- Leads heat from a plate of motor controllers into the floor of a sealed vehicle hull.
- Above: a flat aluminium plate, 92 × 516 mm. Below: painted 2 mm steel sheet, not quite flat.
- Datum: the plate's centre. Eight M6 studs rise from the floor at ±22 mm across and ±76 and ±248 mm along, and clamp the plate down.
- Up to 100 W must cross with no more than a few kelvin of difference.
- Vibration; up to about 60 °C.
- 60 a year.

Two hard faces that are not flat touch at a few points only, with air between. A soft sheet fills those gaps. Silicone gap filler conducts about 3 W/m K and stands 60 °C easily.

I take it 1 mm thick. The studs squeeze it to about 0.8, and that 0.2 mm takes up the floor's waviness. The drop across it is small: 100 W × 0.0008 m ÷ (3 × 0.047 m²) = 0.6 K. A thicker sheet would follow a worse floor but let the plate work loose more as it settles.

The outline repeats the plate's 92 × 516 mm with 5 mm corners, so all of the plate's face conducts. Eight 7.5 mm holes clear the 6 mm studs and allow for their position. The end holes keep 6 mm of silicone to the edge, enough to handle it without tearing. A laser cuts it from sheet; no die is needed.

CAD program (CadQuery, mm):

```python
"""Heat pad."""

import cadquery as cq

SIDES = (-1, 1)


def corners_of(x, y):
    return [(a * x / 2, b * y / 2) for a in SIDES for b in SIDES]


STUD_HOLE = 7.5
HEAT_L = 92
HEAT_W = 516
HEAT_STUDS = corners_of(44, 152) + corners_of(44, 496)
HEAT_PAD_T = 1


pad = (
    cq.Workplane("XY")
    .box(HEAT_L, HEAT_W, HEAT_PAD_T, centered=(True, True, False))
    .edges("|Z")
    .fillet(5)
    .faces(">Z")
    .workplane(origin=(0, 0, HEAT_PAD_T))
    .pushPoints(HEAT_STUDS)
    .hole(STUD_HOLE)
)

result = pad
```
